Closes one end of an air cylinder and carries the adjustable stop for its piston. Depths run inward from the housing's face.

1. Housing mouth: 40 mm counterbore to 3 mm, 35 mm seal seat to 5 mm, M34x1 thread to 14.5 mm.
2. The piston comes to 14.7 mm from the face and must not touch the cap.
3. Stop screw: M10x1, then a plain pin 7.85 mm across that reaches the piston. Its outer end stands 0.8 mm outside the face, and a jam screw M10x1 x 8 locks it from behind.
4. Both the housing joint and the pin must be airtight at 8 bar.
5. Loads: 770 N from pressure, or 640 N on the stop screw.
6. Up to 20 mm may stand out from the face.
7. It is removed with a spanner to change seals. 600 a year.

This is bar work: turned from 11SMnPb30, which cuts cleanly into fine threads, then milled for a spanner and blackened.

The 39.8 mm head fills the counterbore flush with the housing. Just behind it a groove 32.5 mm in diameter holds a 1.5 mm O-ring against the seat. The M34x1 thread ends at 13 mm, which leaves 1.7 mm to the piston.

Stop screw and jam screw together need more thread than the cap has inside the housing. A boss therefore stands out 9 mm, so the jam screw ends just inside it. The M10x1 thread runs 15.5 mm from the boss's end. The same boss carries a 15 mm hexagon, with 2.5 mm of wall left at the flats.

Beyond the thread the hole narrows to 8 mm and guides the pin. A groove 10.3 mm across, centred 10.7 mm in, seals it with a second O-ring.

The model, in build123d:

```python
"""Cylinder cap."""

from math import radians, tan
from build123d import *

POINT = tan(radians(31))  # slope of a drill's point
SEAL_W = 2
SEAL_DEEP = 2.5
UP = (0, 0, 1)
RIGHT = (1, 0, 0)


def steps(z, *rows, inside=False):
    """Section (d, z) of a stepped round from z upward. A row: d, its end, chamfers at its start and end."""
    points, side = [], 2 if inside else -2
    for d, end, *chamfers in rows:
        a, b = (*chamfers, 0, 0)[:2]
        points += [(d + side * a, z), (d, z + a), (d, end - b), (d + side * b, end)]
        z = end
    return list(dict.fromkeys((round(d, 6), round(z, 6)) for d, z in points))


def drilled(*drills):
    """Section (d, depth) that drills (d, depth) leave, the largest first."""
    points = [(drills[0][0], 0)]
    for (d, depth), (after, _) in zip(drills, [*drills[1:], (0, 0)]):
        points += [(d, depth), (after, depth + (d - after) / 2 * POINT)]
    return points


def widened(d, depth, section):
    """A hole's section with a counterbore or thread at its mouth."""
    return [(d, 0), (d, depth), (section[0][0], depth), *section[1:]]


CAP_D, CAP_T, CAP_AF, CAP_BOSS = 40, 3, 15, 9
CAP_THREAD, CAP_L = 34, 13  # M34x1
CAP_OUT = steps(-CAP_BOSS, (17.2, 0, 0.5), (CAP_D - 0.2, CAP_T, 0.3), (CAP_THREAD, CAP_L, 0, 0.7))
CAP_GROOVES = [(CAP_THREAD + 1 - SEAL_DEEP, CAP_T, SEAL_W)]
STOP_THREAD = 10
STOP_TAPPED = 15.5
STOP_BORE = 8
STOP_SEAL = 10.7
STOP_GROOVE = (STOP_BORE + 2.3, STOP_SEAL - SEAL_W / 2, SEAL_W)  # in the cap


def turn(outside, inside=(), grooves=(), mode=Mode.ADD):
    """Revolves a section about z and cuts its grooves (d, z, width)."""
    inside = inside or [(0, outside[0][1]), (0, outside[-1][1])]
    with BuildSketch(Plane.XZ) as section:
        Polygon(*dict.fromkeys((d / 2, z) for d, z in [*outside, *inside[::-1]]), align=None)
        for d, z, width in grooves:
            with Locations((d / 2, z)):
                Rectangle(5, width, align=Align.MIN, mode=Mode.SUBTRACT)
    return revolve(section.sketch, Axis.Z, mode=mode)


def inner_groove(d, z, width):
    turn(steps(z, (d, z + width)), mode=Mode.SUBTRACT)


def holes(section, way, *mouths):
    with BuildPart() as tool:
        turn(section)
    add([at(mouth, way) * tool.part for mouth in mouths], mode=Mode.SUBTRACT)


def at(point, way):
    across = Vector(UP).cross(Vector(way)) * way[0] if way[0] else RIGHT
    return Location(Plane(point, x_dir=across, z_dir=way))


def hexagon(af, z, height, flats=False):
    """Cuts a hexagon socket, or spanner flats."""
    with BuildSketch(Plane.XY.offset(z)) as cut:
        if flats:
            Circle(af)
        RegularPolygon(af / 2, 6, major_radius=False, mode=Mode.SUBTRACT if flats else Mode.ADD)
    extrude(cut.sketch, height, mode=Mode.SUBTRACT)


with BuildPart() as p:
    turn(CAP_OUT, grooves=CAP_GROOVES)
    hexagon(CAP_AF, -CAP_BOSS, CAP_BOSS, flats=True)
    holes(widened(STOP_THREAD, STOP_TAPPED, drilled((STOP_THREAD - 1, STOP_TAPPED + 1.5), (STOP_BORE, CAP_BOSS + CAP_L))), UP, (0, 0, -CAP_BOSS))
    inner_groove(*STOP_GROOVE)

result = p.part
```
